This is the large bevel gear that turns a robot's tool through a cross shaft in the wrist. Let y run along the cross shaft, with y = 0 on the pinion's axis, which crosses it at a right angle.

The pinion has 10 straight teeth of module 3, 20 mm long, with a profile shift of +0.35. The ratio is 4.8. The gear lies on the +y side, in a round room 148 mm across that runs from y = 4 to 27, where the bearing's cover closes it.

The cross shaft has a 30 mm ground seat up to y = -6, then a 24-tooth spline of module 1 from 5 to 18, and an M12 thread in its end. A shim at y = -9 sets the gear's depth; up to y = 4 the surrounding bore is 49 mm. A 70 × 90 × 10 bearing at y = 27 to 37 supports the outer side.

Peak torque 176 N m, reversing, in oil. 1,500 a year.

The ratio gives 48 teeth and a pitch diameter of 144 mm, which just suits the room. At the middle of the teeth the peak force is 176 / 0.062 = 2.8 kN. I choose 16MnCr5, carried as one piece from teeth to bearing journal, so that the 70 mm journal can be ground true to the teeth.

It is turned, then the straight teeth are milled, and after hardening it is lapped with its pinion. That avoids gear grinding, at the price of some play, which the shim keeps small.

A 40 mm hub reaches back through the 49 mm bore to the shim. Its 30 mm bore centres on the ground seat, and the broached spline carries the torque tight on its flanks: 176 / 0.012 = 14.7 kN, or about 29 MPa if all 24 teeth share it. Behind the spline a 40 mm counterbore takes the end screw and its washer. A 76 mm collar gives the bearing its shoulder.

The part in CadQuery (millimetres):

```python
"""Turn ring gear, drawn about z, which is the brief's y: z = 0 lies on the pinion's axis."""

import math
import cadquery as cq

LEAD_IN = 0.5
K5 = 0.012  # ISO 286: shafts in bearings and hubs
SHRINK = 0.03  # the hub's spline gaps are so much narrower than the shaft's teeth
SHIM = 1  # chosen on assembly, to preload a pair of bearings or to set the play of a bevel mesh


def polar(radius, angle, centre=(0, 0)):
    return centre[0] + radius * math.cos(math.radians(angle)), centre[1] + radius * math.sin(math.radians(angle))


BEVEL_PLAY = 0.05  # each pair is lapped together after hardening, and shimmed to this at its tightest place
B_71814 = (70, 90, 10)
B_32906 = (30, 47, 12)
DRUM_FLOOR = 64
PINION_OFFSET = 60  # the wrist's middle lies at z = -60
MODULE, TEETH, MATE, FACE, SHIFT, OUTSIDE = 3, 48, 10, 20, -0.35, 144  # straight bevel teeth; the cones' apex is the origin
ADDENDUM, DEDENDUM = 0.9, 1.1
CROSS_BEARING_AT, CROSS_END = 38, 79
SPLINE_MODULE, SPLINE_TEETH, SPLINE_START = 1, 24, 65  # involute splines, tight on their flanks


def flank(module, teeth, shift, low, high, thinned):
    """Radius and half angle of a tooth at its root, middle and tip, along the involute."""
    pitch, pressure = module * teeth / 2, math.radians(20)
    base, root, tip = pitch * math.cos(pressure), pitch + (shift - low) * module, pitch + (shift + high) * module
    thick = (math.pi / 2 + 2 * shift * math.tan(pressure) - thinned / module) / teeth + math.tan(pressure) - pressure
    first, last = (math.sqrt((r / base) ** 2 - 1) for r in (root, tip))
    return [(base * math.hypot(1, t), math.degrees(thick - t + math.atan(t))) for t in (first, (first + last) / 2, last)]


HUB_SPLINE = flank(SPLINE_MODULE, SPLINE_TEETH, 0, 0.7, 1.2, SHRINK)
SPLINE_BORE = round(2 * HUB_SPLINE[0][0], 1) + 0.1

# Square to the pitch cone at the heel of the tooth on +x: x up the tooth, y round the gear.
HEEL = cq.Vector(TEETH, 0, MATE) * (MODULE / 2)
HEEL_PLANE = cq.Plane(origin=HEEL, xDir=cq.Vector(MATE, 0, -TEETH), normal=HEEL)
CONE = HEEL.Length
TIP = HEEL_PLANE.toWorldCoords(((ADDENDUM + SHIFT) * MODULE, 0))
TIP_SLOPE = TIP.z / TIP.x
TOE_SHARE = 1 - FACE / CONE

GAP_RUN_OUT = 1.5
RING_WEB, RING_BACK, RING_COLLAR = 15, 26, 76
RING_SHOULDER = 87 - PINION_OFFSET
RING_END = RING_SHOULDER + B_71814[2]
HUB_START = CROSS_BEARING_AT + B_32906[2] + SHIM - PINION_OFFSET
HUB_END = DRUM_FLOOR + 3 - PINION_OFFSET
SPLINE_FROM, SPLINE_TO = SPLINE_START - 1 - PINION_OFFSET, CROSS_END - PINION_OFFSET


def turned_blank():
    """The blank, with a lead-in on each edge that stands out and a groove inside the teeth."""
    collar, seat, outside = RING_COLLAR / 2, (B_71814[0] + K5) / 2, OUTSIDE / 2
    toe_r, toe_z = TIP.x * TOE_SHARE, TIP.z * TOE_SHARE
    groove = toe_r + 0.5
    bearing, spline = B_32906[0] / 2, SPLINE_BORE / 2
    outer = [
        (20 - LEAD_IN, HUB_START),
        (20, HUB_START + LEAD_IN),
        (20, HUB_END),
        (collar - LEAD_IN, HUB_END),
        (collar, HUB_END + LEAD_IN),
        (collar, toe_z),
        (collar + 1, toe_z),
        (collar + 1, RING_WEB),
        (groove, RING_WEB),
        (groove, groove * TIP_SLOPE),
        (outside, outside * TIP_SLOPE),
        (outside, RING_BACK - LEAD_IN),
        (outside - LEAD_IN, RING_BACK),
        (collar, RING_BACK),
        (collar, RING_SHOULDER - LEAD_IN),
        (collar - LEAD_IN, RING_SHOULDER),
        (seat, RING_SHOULDER),
        (seat, RING_END - LEAD_IN),
        (seat - LEAD_IN, RING_END),
    ]
    inner = [
        (20 + LEAD_IN, RING_END),
        (20, RING_END - LEAD_IN),
        (20, SPLINE_TO),
        (spline + LEAD_IN, SPLINE_TO),
        (spline, SPLINE_TO - LEAD_IN),
        (spline, SPLINE_FROM + LEAD_IN),
        (spline + LEAD_IN, SPLINE_FROM),
        (bearing, SPLINE_FROM),
        (bearing, HUB_START + LEAD_IN),
        (bearing + LEAD_IN, HUB_START),
    ]
    return cq.Workplane("XZ").polyline(outer + inner).close().revolve(360, (0, 0), (0, 1))


def bevel_gaps():
    """The tooth gaps, drawn in the heel plane after the equivalent spur gear and tapered to the apex."""
    virtual = TEETH * math.hypot(TEETH, MATE) / MATE
    root, middle, tip = [
        polar(r, 180 / virtual - a, (-MODULE * virtual / 2, 0))
        for r, a in flank(MODULE, virtual, SHIFT, DEDENDUM, ADDENDUM, BEVEL_PLAY / 2)
    ]
    mouth = (tip[0] + 2, tip[1] + 0.3)
    outline = (
        cq.Workplane(HEEL_PLANE)
        .moveTo(*root)
        .threePointArc(middle, tip)
        .lineTo(*mouth)
        .lineTo(mouth[0], -mouth[1])
        .lineTo(tip[0], -tip[1])
        .threePointArc((middle[0], -middle[1]), (root[0], -root[1]))
        .close()
        .val()
    )
    shares = (1 - (FACE + 3 * GAP_RUN_OUT) / CONE, 1 + 3 * GAP_RUN_OUT / CONE)
    gap = cq.Solid.makeLoft([outline.scale(share) for share in shares], True)
    return cq.Workplane("XY").polarArray(0, 180 / TEETH, 360, TEETH).eachpoint(lambda loc: gap.moved(loc))


def spline_gaps():
    """The gaps of the hub's spline, the first on +x."""
    root, middle, tip = [polar(r, a) for r, a in HUB_SPLINE]
    gap = (
        cq.Workplane("XY")
        .moveTo(root[0], -root[1])
        .threePointArc((middle[0], -middle[1]), (tip[0], -tip[1]))
        .lineTo(*tip)
        .threePointArc(middle, root)
        .close()
        .extrude(RING_END)
        .val()
    )
    return cq.Workplane("XY").polarArray(0, 0, 360, SPLINE_TEETH).eachpoint(lambda loc: gap.moved(loc))


result = turned_blank().cut(bevel_gaps()).cut(spline_gaps())
```
